Operators steer a lifting arm by an upright grip, held all day with bare or gloved hands; 30 are needed a year. Plugs 30.8 mm across go 20 mm into its two ends, with their shoulders 708 mm apart, and the grip's ends run without touching inside fixed sleeves of 36 mm bore. Flexible supports 724 mm apart hold it, two light beams pass parallel to it, each 22 mm from its axis, and it must take a 500 N push at mid-length and, in an accident, a 2 kN knock.

A hand wants a smooth round bar that sweat doesn't rust, so I take stainless 304 tube, saw it to 708 mm and polish it. Paint would wear off.

At 35 mm across it is a comfortable grip, leaves 0.5 mm all round in the sleeves, and stays 4.5 mm from the light beams, where wrapped fingers will break them. The 2 mm wall gives a 31 mm bore. Tube as sold may have a wall 0.2 mm thicker, and so a bore of only 30.6 mm, so I bore both ends out to 31 mm, 22 mm deep. Then the plugs slip in with 0.2 mm for glue.

A 500 N push bends it with 500 × 724 ÷ 4 = 90 N m, about 56 MPa, and by 0.7 mm at the middle. A 2 kN knock gives 224 MPa, about the yield of soft 304, so it may leave a slight bend. I accept that: a thicker wall would put more weight on the flexible supports, and the bar is a cheap piece to replace.

The part in build123d (millimetres):

```python
"""Handle bar."""

from build123d import *

BAR_D = 35
BAR_WALL = 2
BAR_FREE = 702
END_L = 46
RING_Z = 58
BRACKET_RING_T = 6
LOWER_BRACKET_T = 10
BAR_Z = RING_Z + BRACKET_RING_T + LOWER_BRACKET_T
UPPER_BRACKET_Z = BAR_Z + 2 * END_L + BAR_FREE
BAR_PLUG_HEAD = 2
END_BASE = 34
FLEXURE_T = 0.5
FLEXURE_LEAVES = 3
BAR_GAP = 0.5
LIP_T = 3
BAR_SHIM_T = 1
BAR_STOP_T = 2
NOSE_Z, BAR_PLUG_TOP = END_BASE + FLEXURE_LEAVES * FLEXURE_T, BAR_PLUG_HEAD + LIP_T + 2 * BAR_GAP
BAR_L = UPPER_BRACKET_Z - BAR_Z - 2 * (NOSE_Z + BAR_PLUG_TOP) - BAR_SHIM_T - BAR_STOP_T


def outline(*corners):
    """A sketch through corners (x, y), or (x, y, radius) where they are rounded."""
    points = [c[:2] for c in corners]
    if sum(a[0] * b[1] - b[0] * a[1] for a, b in zip(points, points[1:] + points[:1])) < 0:
        points.reverse()
    with BuildSketch() as sketch:
        Polygon(*points, align=None)
        for x, y, r in (c for c in corners if len(c) == 3):
            fillet(sketch.vertices().sort_by_distance((x, y, 0))[0], r)
    return sketch.sketch


def half(*corners):
    """Half a section to revolve about Z: corners (diameter, z), or (diameter, z, chamfer)."""
    spots, points = [Vector(c[0] / 2, c[1]) for c in corners], []
    for k, c in enumerate(corners):
        sides = (spots[k - 1], spots[(k + 1) % len(spots)])
        points += [spots[k] + (side - spots[k]).normalized() * c[2] for side in sides] if len(c) == 3 else [spots[k]]
    return Plane.XZ * outline(*[(p.X, p.Y) for p in points])


bore = BAR_D - 2 * BAR_WALL
d = BAR_D
length = BAR_L
edge = 0.0

with BuildPart() as part:
    revolve(half(*[(a, z, edge) if edge else (a, z) for a, z in ((bore, 0), (d, 0), (d, length), (bore, length))]), Axis.Z)

result = part.part
```
